- Holds a satellite aerial on a drone, its top above the tips of the two whip aerials, with the satellite aerial's lead inside. The whips lean outward at 45° and reach 137 mm.
- Datum: top face of the plate it stands on; up is plus.
- Plate: 3 mm aluminium, 10.5 mm hole, with an M10×1 nut 5 mm thick underneath. It is the lid of a sealed box that holds the flight control board.
- Aerial: 45 g and 60 mm tall, with an M10×1 socket 10 mm deep. Its base must be at least 80 mm above the plate.
- Lead: 2 mm coaxial cable, pulled through before the aerial is screwed on.
- Rotor vibration, landings at 2 g, rain.
- 20 a year.

The load is tiny: 45 g at 2 g, some 120 mm up, bends the foot with about 0.1 N·m. So the mast is sized by its threads and the cable. I turn it from 6061 bar, 12 mm across and 90 mm tall between its shoulders.

A 5 mm bore runs right through, which passes the 2 mm lead easily. Both ends are M10×1. The lower stud is 11 mm long, enough for plate and nut with 3 mm over. The upper one is 8 mm, so the aerial seats on the shoulder before the stud bottoms.

Each thread ends in a relief 2 mm wide and 8.5 mm across, so that nut and aerial pull up square. These necks are the thinnest places, with 1.75 mm of wall. At the foot the shoulder widens to 14 mm to cover the plate's hole, and tapers back to 12 mm. Bare metal there doesn't keep rain out, nor does the aerial's thread, and the bore leads straight into the box. So the mast goes in with neutral silicone sealant under its foot, and the aerial with some on its thread.

The model, in CadQuery:

```python
"""Mast."""

import cadquery as cq

MAST_D = 12
MAST_L = 90


def turned(outline):
    """A turned piece from its (r, z) outline."""
    return cq.Workplane("XZ").polyline(outline).close().revolve(360, (0, 0), (0, 1))


MAST_THREAD, MAST_BORE, MAST_STUDS, MAST_RELIEF = 10, 5, (11, 8), (8.5, 2)

low, high = -MAST_STUDS[0], MAST_L + MAST_STUDS[1]
r, (neck, width) = MAST_THREAD / 2, MAST_RELIEF

result = turned([
    (MAST_BORE / 2, low),
    (r - 0.8, low),
    (r, low + 0.8),
    (r, -width),
    (neck / 2, -width),
    (neck / 2, 0),
    (MAST_D / 2 + 1, 0),
    (MAST_D / 2 + 1, 4),
    (MAST_D / 2, 8),
    (MAST_D / 2, MAST_L),
    (neck / 2, MAST_L),
    (neck / 2, MAST_L + width),
    (r, MAST_L + width),
    (r, high - 0.8),
    (r - 0.8, high),
    (MAST_BORE / 2, high),
])
```
